Needed: the driven roller of a hand-cranked malt mill, with its shaft. Datum: the roller's mid-length, crank side positive.

- Two bronze bushes, bore 10 mm with 0.4 mm chamfers, lie at ±63.7 to ±73.7 mm. Their inner ends stop the roller endwise, with about 0.4 mm of float.
- The end block's outer face is at +76.5 mm. Beyond it a drill chuck may grip a 10 mm round shaft, at least 50 mm long.
- The crank arm fills +136 to +146 mm and has an 8 mm square hole with 0.8 mm corner radii. An M6 set screw in the arm presses on one flat of the square at +141 mm and holds the arm on.
- A free roller, 32 mm across, runs alongside at centres of 32.65 to 34.55 mm. The gap must close to 0.8 mm or less and open to 2.2 mm, and must pull in 3 mm kernels.

The grain parts the rollers with 500 N. A jam puts 27 N m on the square and bends the shaft with 17 N m at the crank-side bush. Stones occur; the air is damp. 2,000 a year.

At 32 mm across, the roller gives gaps of 0.65 to 2.55 mm at the stated centres. Smooth steel would hardly grip a 3 mm kernel, so the body is knurled and the tips are then turned to 32 mm.

Stones and damp call for a stainless steel that hardens: 420 at 50 HRC. Roller and shaft are turned in one piece, so no joint carries the torque. The 127 mm body leaves 0.4 mm between the bushes. The 0.5 mm radius at the shoulders is too large for the bushes' 0.4 mm chamfers: it meets their edges about 0.01 mm before the shoulder meets the bush's end. It must come down to 0.3 mm.

The shaft is 9.96 mm, ground between the centre holes. Its bending stress at the bush is 17,000/97 = 175 MPa.

The square is milled to 7.9 mm, with a 0.8 mm radius at its root, and stands 5 mm out of the arm. In a jam it sees 27,000/(0.208 × 7.9³) = about 260 MPa in shear, well within this steel at that hardness. The shaft needs no thread.

The model, in FreeCAD:

```python
"""Drive roller."""

from math import radians, tan

import FreeCAD as App
import Part
from FreeCAD import Vector

PLAY = 0.04  # running fits, off the shaft
EDGE = 0.5
ROLLER_D, ROLLER_L = 32, 127  # over the tips of the diamond knurl (pitch 2.1, teeth not drawn), which are turned to this size after knurling
ROOT_R = 0.5  # at the journals' shoulders; must come down to 0.3 to clear the bushes' chamfers
CENTRE_DEPTH, CENTRE_ANGLE = 3, 60  # the journals are ground between centres
SHAFT_D = 10
DRIVE_BUSH_L = 10
SQUARE, SQUARE_R = 8, 0.8  # the crank drives through a solid square; the radius in its hole's corners and at its root
SQUARE_PLAY, SQUARE_OUT = 0.1, 5  # the crank screw takes up the play; the shaft's end stands out of the arm
ARM_X = 136
ARM_T = 10


def roller(journal_d, back, front):
    """A roller about its middle, with journals that end at z = -back and z = front."""
    body = Part.makeCylinder(ROLLER_D / 2, ROLLER_L, Vector(0, 0, -ROLLER_L / 2))
    body = body.makeChamfer(EDGE, [e for e in body.Edges if e.isClosed()])
    journal = Part.makeCylinder(journal_d / 2, back + front, Vector(0, 0, -back))
    journal = journal.makeChamfer(EDGE, [e for e in journal.Edges if e.isClosed()])
    turned = body.fuse(journal)
    reach = ROLLER_L / 2 + ROOT_R / 2
    roots = [
        e
        for e in turned.Edges
        if e.isClosed() and e.Curve.Radius < journal_d and abs(e.Curve.Center.z) < reach
    ]
    turned = turned.makeFillet(ROOT_R, roots)
    centre_r = CENTRE_DEPTH * tan(radians(CENTRE_ANGLE / 2))
    for z, inward in ((-back, 1), (front, -1)):
        centre = Part.makeCone(centre_r, 0, CENTRE_DEPTH, Vector(0, 0, z), Vector(0, 0, inward))
        turned = turned.cut(centre)
    return turned


drive = roller(SHAFT_D - PLAY, ROLLER_L / 2 + DRIVE_BUSH_L, ARM_X + ARM_T + SQUARE_OUT)
flat = Part.makeBox(
    SHAFT_D,
    2 * SHAFT_D,
    2 * ARM_T,
    Vector((SQUARE - SQUARE_PLAY) / 2, -SHAFT_D, ARM_X - SQUARE_R),
)
flat = flat.makeFillet(
    SQUARE_R, [e for e in flat.Edges if abs(e.tangentAt(e.FirstParameter).y) > 0.99]
)
for angle in range(0, 360, 90):
    drive = drive.cut(flat.rotated(Vector(0, 0, 0), Vector(0, 0, 1), angle))

result = drive
Part.show(result)
```
